An electrical locker on a boat's deck is closed by a 3 mm lid that carries a radar and aerials, and the lid needs something to be screwed to. The locker's walls are 3 mm sheet, 650 mm fore and aft and 1,150 mm across outside; its fore side is the deckhouse's wall. The finished switch panel, 960 mm wide and 250 mm deep, is lowered in through the top, and its foot passes 50 mm from the deckhouse's wall. The lid is bedded on sealing tape, takes M6 screws, and comes off for service in rain and spray. A plastic cover over radar and aerials, 980 mm wide, is screwed to the lid, and its 4 mm flange ends 5 mm from the deckhouse's wall. Five a year.

Sheet of 3 mm holds too few turns of an M6 thread for screws that come out at every service. A welded ring of 8 mm plate gives eight turns and stiffens the top of the walls.

The ring is laser-cut in one piece from 5052-H32, 650 x 1,150 mm outside. Its width is set by the panel's foot, which passes 50 mm from the deckhouse: a 40 mm rim leaves 10 mm there. The opening is 570 x 1,070 mm, with 20 mm corners.

Six M6 threads stand along the two short sides, 265 mm apart and 22 mm in from the edge, so the screw ends clear the wall.

Each long side has four M6 threads, 18 mm in from the edge and 111 and 332 mm to either side of the middle. With screws on the short sides alone, the tape would be pressed over 1,106 mm only by the lid's own stiffness, and spray would get into the locker. That stiffness is next to nothing: a strip of the lid 40 mm wide bows 1 mm under 0.4 N spread over that length. The four threads leave no gap over 225 mm on a long side, where the same bow takes about 40 N.

The lid's designer is asked for eight 6.6 mm holes to match. On the fore side these screws also pass through the plastic cover's flange, so the cover's designer is asked for four 11 mm holes there. The screws on that side are M6 x 16, under washers 18 mm wide and 1.6 mm thick: the washers end 4 mm inside the flange's edge, and seven turns are left in the ring.

The part in FreeCAD (millimetres):

```python
"""Locker rim.

x runs forward from the boat's transom: the ring lies from 2050 to the deckhouse's wall at 2700.
y runs to port from the boat's middle, and the ring's underside is z = 0.
"""

import FreeCAD as App
import Part
from FreeCAD import Vector

RIM = 8  # rims that covers are screwed to
LOCKER_X = 2050
LOCKER_Y = 575
RIM_W = 40
HOUSE_X = (2700, 4610)


def spread(a, b, count):
    return [a + (b - a) * k / (count - 1) for k in range(count)]


def grid(us, vs):
    return [(u, v) for u in us for v in vs]


def both(size):
    return -size, size


def oblong(us, vs, r):
    """A block as thick as the rim, its upright edges rounded."""
    block = Part.makeBox(us[1] - us[0], vs[1] - vs[0], RIM, Vector(us[0], vs[0], 0))
    upright = [e for e in block.Edges if abs(e.CenterOfMass.z - RIM / 2) < 1e-6]
    return block.makeFillet(r, upright)


def inset(span, by):
    return span[0] + by, span[1] - by


LOCKER_SCREWS = grid(spread(LOCKER_X + 60, HOUSE_X[0] - 60, 3), both(LOCKER_Y - RIM_W / 2 - 2))
LOCKER_SCREWS += grid(inset((LOCKER_X, HOUSE_X[0]), 18), spread(*both(332), 4))  # the long sides; the fore ones also hold the cover's flange


def rim_ring(xs, y, screws):
    ring = oblong(xs, both(y), 10)
    window = oblong(inset(xs, RIM_W), both(y - RIM_W), 20)
    holes = [Part.makeCylinder(6 / 2, RIM + 2, Vector(u, v, -1)) for u, v in screws]
    return ring.cut(window).cut(Part.makeCompound(holes))


def make_locker_rim():
    return rim_ring((LOCKER_X, HOUSE_X[0]), LOCKER_Y, LOCKER_SCREWS)


result = make_locker_rim()
Part.show(result)
```
